Design the cover that wraps the nose, top and upper tail edge of a low robot base, 40 a year. Take x rearward from midway between the axles, y from the centre plane and z from the floor. The finished surface runs from x -250 to 241 and from z 37 to 227, with a nose radius of 92 and other corners of 14.

It rests on a deck at z 224. Along both sides it rests on ledges between y 175 and 182, 3 below the finished surface. The chassis floor begins at x -232 and the tail panel ends at z 208.5. Four 30 mm posts pass through at x -96 and 152, y ±112, with cables between them. A trim ring above hides everything between x -129 and 205 inside y ±150, and is screwed down with M5 at x -50 and 110, y ±142. A radar at x -232, z 128 looks forward through the cover. Floors are wet-mopped, and people's shoes will hit it.

The surface bends in one direction only, so at 40 a year a flat sheet with three hot bends does the job without a mould. I choose 3 mm ABS: it fills the step between ledge and surface, takes knocks and paint, and lets the radar see through, which metal wouldn't.

The sheet is 363.6 wide, which leaves 0.2 to the edge trim on each side and almost the full 7 mm of ledge under it. It starts at z 209 at the tail, runs over the top and round the nose, and turns under to end 0.8 ahead of the chassis floor.

One opening of 309 × 260 passes all four posts and the cables, with 3 beside the posts. Its cut edge lies hidden inside the trim ring, so it needs no finishing. The ring's four screws pass through 5.5 mm holes and clamp the cover to the deck, so no screw of its own shows.

CAD program (OpenSCAD, mm):

```openscad
// Base cover.

$fn = 360;
eps = 0.01;

SKIN = 3;
BEAD = 13;
SEAM = 0.2;
CORNER = BEAD + 1;
CLEAR_5 = 5.5;
BASE_FRONT = -250;
BASE_REAR = 241;
BASE_HALF = 195;
BASE_LOW = 37;
BASE_TOP = 227;
NOSE_R = 92;
TRAY_FRONT = -232;
DECK_TOP = BASE_TOP - SKIN;
DECK_WAY = [[-120, 175], 170];
TAIL_TOP = 209;
POST = 30;
POST_Y = 112;
SIDES = [-1, 1];

skirt_screws = [for (a = SIDES, b = SIDES) [30 + a * 160 / 2, b * 284 / 2]];

// A quarter turn about a centre, counterclockwise from an angle.
function quarter(centre, r, from) =
    let (n = $fn / 4)
    [for (k = [0 : n]) centre + r * [cos(from + 90 * k / n), sin(from + 90 * k / n)]];

function reverse(points) = [for (k = [len(points) - 1 : -1 : 0]) points[k]];

// The side line (x, z) from the tail over the deck and nose to the tray, moved inward.
function side_line(by) = concat(
    [[BASE_REAR - by, TAIL_TOP]],
    quarter([BASE_REAR - CORNER, BASE_TOP - CORNER], CORNER - by, 0),
    quarter([BASE_FRONT + NOSE_R, BASE_TOP - NOSE_R], NOSE_R - by, 90),
    quarter([BASE_FRONT + CORNER, BASE_LOW + CORNER], CORNER - by, 180),
    [[TRAY_FRONT - 0.8, BASE_LOW + by]]
);

// The section of the bent sheet.
module sheet_section() {
    polygon(concat(side_line(0), reverse(side_line(SKIN))));
}

// A plan rectangle with rounded corners.
module oblong(xs, ys, radius) {
    translate([xs[0] + radius, ys[0] + radius])
        offset(r = radius)
            square([xs[1] - xs[0] - 2 * radius, ys[1] - ys[0] - 2 * radius]);
}

module base_cover() {
    deck_half = POST_Y + POST / 2 + 3;

    difference() {
        rotate([90, 0, 0])
            linear_extrude(height = 2 * (BASE_HALF - BEAD - SEAM), center = true)
                sheet_section();

        // for posts and cables, inside the trim ring
        translate([0, 0, DECK_TOP - eps])
            linear_extrude(height = SKIN + 2 * eps)
                oblong([DECK_WAY[0][0] - 7, DECK_WAY[0][1] + 7], [-deck_half, deck_half], 4);

        for (p = skirt_screws)
            translate([p[0], p[1], BASE_TOP + 4 - 10])
                cylinder(d = CLEAR_5, h = 10);
    }
}

base_cover();
```
